A drone's 8 kg battery slides in and out along the fuselage on two of these, one on each flank of its sheet-metal case. Along x, forward from the rotor mast, the case offers M3 threads 19 mm either side of six module centres (x = -120 to 260, every 76 mm), its end caps have M3 threads at x = -163 and 305, and the handle turns on a 6 mm bush, clamped against this part by an M4 screw at x = 319, all on one line. The fuselage's acetal guides run from x = -89 to 195, with a groove 11.3 mm high, flared over the last 10 mm at each end, whose floor lies 3.34 mm outside the case and whose lips start 0.44 mm outside it; a hard landing loads each side with 98 N, and 120 are needed a year.

Only 3.34 mm separate the case from the groove's floor, so nothing may stand proud. I use 3.04 mm aluminium 6061-T6 and countersink all fourteen M3 screws flush, which leaves 0.3 mm free.

The rail is 11 mm high, with 0.3 mm of play in the groove. It reaches 2.6 mm into the guide over the 264 mm between the guide's flared ends, so 98 N presses with only 0.14 MPa and the acetal will hardly wear.

It runs from x = -168 to 324.5 in one length. That ties six modules and both end caps together, and takes the handle's pull straight into the modules. The front hole is 4.5 mm for the handle's screw.

Both ends are full radii, which helps them find the groove. A 24 x 4 mm slot at each module saves weight and leaves 3.5 mm of metal above and below. The outline is cut flat, then countersunk from one face; turned over, the same part serves the other flank.

The model, in CadQuery:

```python
"""Pack rail. Drawn flat: x forward; the countersinks are on top."""

import cadquery as cq

CELL_PITCH = 19
MODULES = 6
PACK_X = -158
MODULE_LENGTH = 4 * CELL_PITCH
PACK_FRONT = PACK_X + MODULES * MODULE_LENGTH
MODULE_X = [PACK_X + (k + 0.5) * MODULE_LENGTH for k in range(MODULES)]
RAIL_H = 11
RAIL_T = 3.04
RAIL_SCREWS = [x + u * CELL_PITCH for x in MODULE_X for u in (-1, 1)]
CAP_SCREWS = [PACK_X - 5, PACK_FRONT + 7]
PIVOT_X = 319
CLEAR = {2.5: 2.9, 3: 3.4, 4: 4.5, 5: 5.5, 6: 6.6}
SINK_D = 6.8

rear, front = CAP_SCREWS[0] - 5, PIVOT_X + RAIL_H / 2
rail = (
    cq.Workplane("XY")
    .pushPoints([((rear + front) / 2, 0)])
    .slot2D(front - rear, RAIL_H)
    .pushPoints([(x, 0) for x in MODULE_X])
    .slot2D(24, 4)
    .pushPoints([(PIVOT_X, 0)])
    .circle(CLEAR[4] / 2)
    .extrude(RAIL_T)
    .faces(">Z")
    .workplane(origin=(0, 0, RAIL_T))
    .pushPoints([(x, 0) for x in (*RAIL_SCREWS, *CAP_SCREWS)])
    .cskHole(CLEAR[3], SINK_D, 90)
)

result = rail
```
